- This is the floor of the slot through which a safety laser scanner looks out of a truck's rear. It carries the scanner.
- Datum: the scanner's vertical axis, on the truck's centreline.
- Scanner: 0.5 kg. Its head is 70 mm across and stands above the floor, and its body hangs below. Two ears under the floor have 4.5 mm holes 52 mm to each side.
- The scanner goes in from below, after the shell has been welded.
- Shell wall, stainless: its inner face is an arc of radius 798 mm, 43 mm behind the axis. It runs into corners of radius 93 mm, centred 102 mm ahead of the axis and 265 mm to each side.
- A 2 mm stainless bulkhead stands on the floor, 38 to 40 mm ahead of the axis.
- Nothing may stand up in the scanner's view.
- 200 a year, indoors.

Wall and bulkhead are stainless, so the floor is too: 2 mm 304, laser-cut and welded in. Its outline follows the inside of the wall and ends flush with the bulkhead's far face, 40 mm ahead of the axis.

The head must pass from below, so the hole is 72 mm, 1 mm clear all round. That leaves narrow webs, 4 mm at the bulkhead and 7 mm at the wall. Both lie along welded edges, where the upright sheet stiffens them.

Screws from above would put heads in front of the scanner. Two 4 mm holes take pressed-in M4 studs instead, 104 mm apart. They point down through the scanner's ears, and the nuts go on from below, like the scanner itself.

CAD program (CadQuery, mm):

```python
"""Rear floor. The origin is the truck's middle, x runs toward its rear, and z = 0 is the floor's underside. The scanner's axis stands at x = 425."""

import math
import cadquery as cq

LENGTH = 940
WIDTH = 720
END_R, CORNER_R = 800, 95
LAND = 2.5  # straight between two rolled radii
SKIN = 2
BULKHEAD_X = 385
SCANNER_X = 425
SCANNER_HEAD_D = 70
SCANNER_EARS = 104
SCANNER_HOLE = SCANNER_HEAD_D + 2


def cos(angle):
    return math.cos(math.radians(angle))


def sin(angle):
    return math.sin(math.radians(angle))


def polar(r, angle, centre=(0, 0)):
    return centre[0] + r * cos(angle), centre[1] + r * sin(angle)


END_ANGLE = math.degrees(math.asin((WIDTH / 2 - CORNER_R) / math.hypot(END_R - CORNER_R, LAND)) - math.atan2(LAND, END_R - CORNER_R))
CORNER_X = LENGTH / 2 - END_R + (END_R - CORNER_R) * cos(END_ANGLE) - LAND * sin(END_ANGLE)
CORNER_Y = WIDTH / 2 - CORNER_R
BULKHEAD_ANGLE = math.degrees(math.acos((BULKHEAD_X - CORNER_X) / (CORNER_R - SKIN)))


def bow(way):
    """The end of the bow's arc on one side, inside the skin."""
    return polar(END_R - SKIN, way * END_ANGLE, (LENGTH / 2 - END_R, 0))


def corner(angle, way):
    """A point of the corner's arc on one side, inside the skin."""
    return polar(CORNER_R - SKIN, way * angle, (CORNER_X, way * CORNER_Y))


MID_ANGLE = (END_ANGLE + BULKHEAD_ANGLE) / 2
SCANNER_STUDS = [(SCANNER_X, way * SCANNER_EARS / 2) for way in (-1, 1)]

result = (
    cq.Workplane("XY")
    .moveTo(*corner(BULKHEAD_ANGLE, -1))
    .threePointArc(corner(MID_ANGLE, -1), corner(END_ANGLE, -1))
    .lineTo(*bow(-1))
    .threePointArc((LENGTH / 2 - SKIN, 0), bow(1))
    .lineTo(*corner(END_ANGLE, 1))
    .threePointArc(corner(MID_ANGLE, 1), corner(BULKHEAD_ANGLE, 1))
    .close()
    .extrude(SKIN)
    .faces(">Z")
    .workplane(origin=(0, 0, 0))
    .pushPoints([(SCANNER_X, 0)])
    .hole(SCANNER_HOLE)
    .pushPoints(SCANNER_STUDS)
    .hole(4)
)
```
